We need the back half of a sealed electronics housing that docks on a wall plate outdoors. Datum in mm: wall z = 0, centre x = 0, y up.
- Wall plate: bed at z 30, hollow behind the board's screws. Ledges beyond x ±76, undersides z 38.3, y 106–113 and 173–180; stops at y 106 and 173. A cover, fitted last, keeps the housing from lifting off the stops.
- Front half: seam z 38. Outline x ±71, top y 211, 45° sides to a rounded tip. Sealing cord 2 mm, 0.2 inside the outline. Screws 2.9 at (0, 214.7), (0, 11.1), (±57, 214.7), (±74.7, 148), (±74.7, 78), (±45, 34).
- Board: underside z 36.5, screws 2.9 at (±61, 80) and (±61, 201).
- Blades, 1.5 in x by 8 in y: earth at x −44, y 174; live at x −22, 0, 22, 44, y 176. Each has a rubber seal 6 × 12.5 × 3.
- Socket feet: seats z 57.1 at (±40, 58.9), screws 3.5. They share 100 N at 45°, outward and down or inward and up.

Yearly need: 100,000.

A shallow tray with a flat rim does this: floor at z 32.5, walls 2.5 mm, moulded in flame-retardant polycarbonate for toughness in the cold.

Four lugs, 3 mm thick, grow from the rim and reach 6 mm under the ledges, with gussets behind them. The cord lies in a groove 2.6 wide and 1.5 deep, which squeezes it by 25%.

Each blade seal sits in a pocket of 5.6 × 12.1 mm, 0.4 mm smaller than the seal both ways. Below it, the floor slot is a funnel that guides the blade as the board is lowered.

The socket's feet stand almost 25 mm above the floor, so their posts need bracing along the pull. Each carries 35 N sideways: 35 × 24.6 = 860 Nmm. A rib 2 mm thick and 24 mm long at the base takes that alone at about 4.5 MPa. The posts are cored from behind to avoid a thick lump.

The model, in build123d:

```python
"""Rear shell."""

from math import cos, radians, sin, tan
from build123d import *

WALL, DRAFT, ROOT_R = 2.5, 0.5, 0.8
PILOT, CLEAR, BOSS = 2.4, 3.4, 7  # for 2.9 screws
BIG_PILOT = 2.8
BIG_BOSS = 7.6
TILT = 45
WELL = Plane((0, 31, 86.5), (-1, 0, 0), (0, sin(radians(TILT)), -cos(radians(TILT))))
POLES = {"PE": (0, 0), "N": (-16, 0), "L1": (16, 0), "L2": (8, -13.9), "L3": (-8, -13.9)}  # the socket's contacts; only their order is used here
BACK_Z = 38
EARTH_LEAD = 2
RETAINER_T = 3
FOOT_X = 40
FOOT = WELL.from_local_coords((0, 0, BACK_Z + RETAINER_T / 2))
PLAY = 0.2
BED_Z = 30
RIB = 1.6
LEDGE_YS = (106, 173)
LUG_L = 10
POLE_PITCH, BLADE_Y = 22, 176
POLE_X = {pole: (k - 2) * POLE_PITCH for k, pole in enumerate(POLES)}
BLADES = {pole: (x, BLADE_Y - EARTH_LEAD * (pole == "PE")) for pole, x in POLE_X.items()}
BLADE_W = 8
BLADE_T = 1.5
MODULE_W = 142
MODULE_TOP = 211
MODULE_TIP = -5.5
SEAM_Z = 38
RIM_W = 4
RIM_T = 3
GASKET_AT = -0.2
GROOVE_W = 2.6
GROOVE_DEPTH = 1.5
EAR_OUT = 3.7
EAR_X, EAR_Y = MODULE_W / 2 + EAR_OUT, MODULE_TOP + EAR_OUT
EARS = [(0, EAR_Y, 0), (0, 11.1, 180)] + [(s * x, y, -s * turn) for s in (-1, 1) for x, y, turn in ((57, EAR_Y, 0), (EAR_X, 148, 90), (EAR_X, 78, 90), (45, 34, 135))]
SHELL_SCREWS = [Pos(x, y) * Rot(0, 0, turn) for x, y, turn in EARS]
BLADE_POCKET = (5.6, 12.1)
LID_STOPS = [Pos(s * 55, MODULE_TIP + 55) * Rot(0, 0, s * 45) for s in (-1, 1)]
POWER_Z = 36.5
POWER_SCREWS = [(x, y) for x in (-61, 61) for y in (80, 201)]


def level(z):
    return Plane.XY.offset(z)


def pairs(x, ys):
    return [(s * x, y) for s in (-1, 1) for y in ys]


def cored_hole(d, depth):
    """A drafted pilot hole, down from each of the current places."""
    Cone(d / 2 - (depth - 4) * tan(radians(DRAFT)), d / 2 + 4 * tan(radians(DRAFT)), depth, align=(Align.CENTER, Align.CENTER, Align.MAX), mode=Mode.SUBTRACT)


def module_outline(grow):
    half = MODULE_W / 2
    with BuildSketch() as shape:
        Polygon((0, MODULE_TIP), (half, MODULE_TIP + half), (half, MODULE_TOP), (-half, MODULE_TOP), (-half, MODULE_TIP + half), align=None)
        corners = shape.vertices().sort_by(Axis.Y)[1:]
        fillet(corners, 10)
        fillet(shape.vertices().sort_by(Axis.Y)[0], 49)
        if grow:
            offset(amount=grow)
    return shape.sketch


def screw_ears():
    with BuildSketch() as ears, Locations(SHELL_SCREWS), Locations((0, -2)):
        SlotCenterToCenter(4, BOSS, rotation=90)
    return ears.sketch


floor, rim, seat = BED_Z + WALL, SEAM_Z - RIM_T, FOOT.Z - RETAINER_T / 2
posts = pairs(FOOT_X, [FOOT.Y])
with BuildPart() as shell:
    with BuildSketch(level(rim)):
        add([module_outline(RIM_W), screw_ears()])
        with Locations(pairs(MODULE_W / 2 + RIM_W + 1, LEDGE_YS)):
            Rectangle(12, LUG_L, align=(Align.CENTER, Align.MIN))  # docking lugs
    extrude(amount=RIM_T)
    with BuildSketch(level(rim)):
        add(module_outline(0))
    extrude(amount=BED_Z - rim, taper=1)
    with BuildSketch(level(rim)), Locations(pairs(MODULE_W / 2 + RIM_W, [y + up for y in LEDGE_YS for up in (2, 7)])):
        Rectangle(12, 2)  # gussets under the lugs
    extrude(amount=BED_Z + 0.5 - rim, taper=1)
    with BuildPart(mode=Mode.SUBTRACT) as hollow:
        with BuildSketch(level(SEAM_Z)):
            add(module_outline(-WALL))
        extrude(amount=floor - SEAM_Z, taper=1)
        fillet(hollow.edges().group_by(Axis.Z)[0], ROOT_R)
    with BuildSketch(level(SEAM_Z)):
        add(module_outline(GASKET_AT + GROOVE_W / 2))
        add(module_outline(GASKET_AT - GROOVE_W / 2), mode=Mode.SUBTRACT)
    extrude(amount=-GROOVE_DEPTH, mode=Mode.SUBTRACT)
    # under the board: bosses, props, pockets for the blade seals
    with BuildSketch(level(floor)):
        with Locations(POWER_SCREWS):
            Circle(BOSS / 2)
        with Locations(pairs(POLE_PITCH, [122]) + pairs(55, [112])):
            SlotOverall(10, RIB, rotation=90)
        with Locations(*BLADES.values()):
            RectangleRounded(BLADE_POCKET[0] + 2 * RIB, BLADE_POCKET[1] + 2 * RIB, 2 + RIB)
    extrude(amount=POWER_Z - floor, taper=1)
    with BuildSketch(level(POWER_Z)), Locations(*BLADES.values()):
        RectangleRounded(*BLADE_POCKET, 2)
    extrude(amount=floor - POWER_Z, taper=DRAFT, mode=Mode.SUBTRACT)
    with BuildSketch(level(BED_Z)), Locations(*BLADES.values()):
        Rectangle(BLADE_T + 0.5, BLADE_W + 0.5)
    extrude(amount=WALL, taper=-15, mode=Mode.SUBTRACT)  # funnels for the blades
    with BuildSketch(level(BED_Z)), Locations(POWER_SCREWS):
        Circle(BOSS / 2 - 0.5)
    extrude(amount=-3.5, taper=2)
    # two ribs rise past the seam and centre the front shell
    for z, top, inset in ((floor, SEAM_Z, WALL - 0.5), (SEAM_Z, SEAM_Z + 2.5, WALL + PLAY)):
        with BuildSketch(level(z)), Locations(LID_STOPS), Locations((0, inset)):
            Rectangle(RIB - (z - floor) / 20, 8 - 2 * (inset - 1), align=(Align.CENTER, Align.MIN))
        extrude(amount=top - z, taper=1)
    # braced posts for the socket's feet
    with BuildSketch(level(floor)), Locations(posts):
        Circle(BIG_BOSS / 2 + 0.3)
    extrude(amount=seat - floor, taper=DRAFT)
    for post in posts:
        for z, thick, length in ((floor, 2, 24), (seat - 2, 1.5, 9)):
            with BuildSketch(level(z)), Locations(post):
                Rectangle(thick, length)
        loft(ruled=True)
    with Locations(level(seat)), Locations(posts):
        cored_hole(BIG_PILOT, 11)
    with Locations([Pos(*at, BED_Z) * Rot(180, 0, 0) for at in posts]):
        cored_hole(4.4, seat - BED_Z - 11 - WALL)
    with Locations(level(POWER_Z)), Locations(POWER_SCREWS):
        cored_hole(PILOT, 8.3)
    with Locations(level(SEAM_Z)), Locations(SHELL_SCREWS):
        Hole(CLEAR / 2)

result = shell.part
```
